On a drone's camera gimbal, the end of the pitch motor's housing is open, with screws and a lead in view. This part covers it, and must come off for service without marks on the outside.

Measured outward from the housing's rim, on the pitch axis:

- Rim: 19.4 mm outside. Within it a boss 16.9 mm across stands 1.5 mm high.
- Two screw heads on the boss reach 2.8 mm.
- A lead 1 mm thick comes from the rear, 11.4 mm off the axis. It crosses the rim 2.5 mm up and goes into the boss 5.4 mm off the axis.
- The gimbal rolls about an axis 11.3 mm behind the rim. Folded rotor guards come within 18.5 mm of that axis, and must not be touched.
- Load: handling only. Quantity: 20,000 a year.

With no load to carry, a thin PC-ABS moulding is enough. The cap is 4 mm high with a 1 mm roof, so its inside clears the screw heads by 0.2 mm. Its 17 mm bore drops over the boss and centres it. Peelable tape on the rim holds it, so no screw shows and the motor's screws stay within reach.

The guards limit the outer corner. Left square, it would swing at √(15.3² + 9.6²) = 18.1 mm from the roll axis. A 1.3 mm radius brings it to 17.6 mm and leaves 0.9 mm.

A notch 2.4 mm wide at its narrow end and 3 mm high lets the lead through the wall. It opens at the rim, so the cap can be lifted off without unplugging anything. A 0.3 mm chamfer at the rim makes the joint an even groove.

The part in build123d (millimetres):

```python
"""Pitch cap. X runs outward along the pitch axis, from 0 at the roll axis; the housing's rim is at X = 11.3. The lead comes from +Y."""

import math
from build123d import *

WALL = 1.2  # shells
DRAFT = 1
HOUSING_R = 9.7
HOUSING_X = (4.7, 11.3)
CAP_X = 15.3
SEAM = 0.3


def rise(angle):
    return math.tan(math.radians(angle))


def peg(at, root, tip, d, draft=DRAFT):
    """A boss, or the core pin of a hole, along Z: d across at its tip, and wider toward its root by the draft."""
    high = abs(tip - root)
    on = Plane((*at, root), z_dir=(0, 0, tip - root))
    return Solid.make_cone(d / 2 + high * rise(draft), d / 2, high, on) if draft else Solid.make_cylinder(d / 2, high, on)


def pad(x, y, root, tip, radius=0, draft=DRAFT):
    """A rib, or the core of a pocket, along Z: x by y at its tip, and wider toward its root by the draft."""
    high = abs(tip - root)
    more = high * rise(draft)
    wide, long = abs(x[1] - x[0]) + 2 * more, abs(y[1] - y[0]) + 2 * more
    wedge = Solid.make_wedge(wide, high, long, more, more, wide - more, long - more).moved(Rot(90, 0, 0) * Pos(-wide / 2, 0, -long / 2))
    if radius:
        wedge = wedge.fillet(radius, wedge.edges().group_by(Axis.Z)[1])
    return wedge.moved(Pos(sum(x) / 2, sum(y) / 2, root) * Rot(0 if tip > root else 180, 0, 0))


def across(root, tip, d, draft=0, at=(0, 0)):
    """A peg along X, at (Y, Z)."""
    return peg((-at[1], at[0]), root, tip, d, draft).moved(Rot(0, 90, 0))


def cap_notch():
    return pad((-1.2, 1.2), (0, HOUSING_R + 1), HOUSING_X[1] - 1, CAP_X - 1, 0, 3).moved(Rot(0, 90, 0))  # way for the motor's lead


with BuildPart() as cap:
    add(across(HOUSING_X[1], CAP_X, 2 * HOUSING_R - 0.15, 1))
    fillet(cap.edges().group_by(Axis.X)[-1], 1.3)
    chamfer(cap.edges().group_by(Axis.X)[0], SEAM)
    add(across(HOUSING_X[1] - 0.1, CAP_X - 1, 2 * (HOUSING_R - WALL)), mode=Mode.SUBTRACT)
    add(cap_notch(), mode=Mode.SUBTRACT)

result = cap.part
```
